This piece insulates the top of a laboratory oven whose chamber reaches 200 °C. The cabinet roof above must stay below 60 °C. It carries no load but its own weight. Yearly need: 400.

Heights are from the top edges of the two side boards that it rests on. Their outer faces are 278 mm apart, and a rear board between them is equally high. Stud tips on the hot chamber end 1.3 mm below that level, and the cabinet roof is 51 mm above it.

Lengths are from the rear face of the insulating collar in front, which it butts against. The back cover is at 298.5 mm. Three gas stubs, 11.1 mm in diameter, rise at 252 mm, one on the centreline and one 89 mm to each side. Each already has a coupling 16 mm in diameter welded on top, and the piece is lowered over them. Tie wires 1 mm thick cross it at 75 and 225 mm and run down the side boards.

What is wanted is a light, flat cover that stands 200 °C and drops over three finished gas stubs. Ceramic fibre board does this and is stiff enough to span the side boards. It is sawn from a strip and drilled, with no tooling.

The board is 297 mm long, which closes the space behind the collar and leaves 1.5 mm to the back cover. At 276 mm wide it stops 1 mm inside each side board's outer face. That gives the tie wires room to bend over the edge.

It is 25 mm thick, which leaves 26 mm of air under the cabinet roof, so the board never touches the roof. The roof's temperature has to be measured.

The three holes are 18 mm in diameter. The stubs alone would need less, but the 16 mm couplings must pass through, with 1 mm to spare all round. The underside is plain, because the stud tips end below it.

The part in CadQuery (millimetres):

```python
"""Top insulation."""

import cadquery as cq

BOARD = 25
LAG_Y = 55
LAG_L = 297
SHIELD_X = 139
VALVE_X = 89
PORT_Y = 307
PORT_X = (-VALVE_X, 0, VALVE_X)
LAG_PORT = 18


def board(width, length, t):
    return cq.Workplane("XY").box(width, length, t, centered=(True, False, False))


TIE_D = 1

top = (
    board(2 * (SHIELD_X - TIE_D), LAG_L, BOARD)
    .faces(">Z")
    .workplane(origin=(0, 0, BOARD))
    .pushPoints([(x, PORT_Y - LAG_Y) for x in PORT_X])
    .hole(LAG_PORT)
)

result = top
```
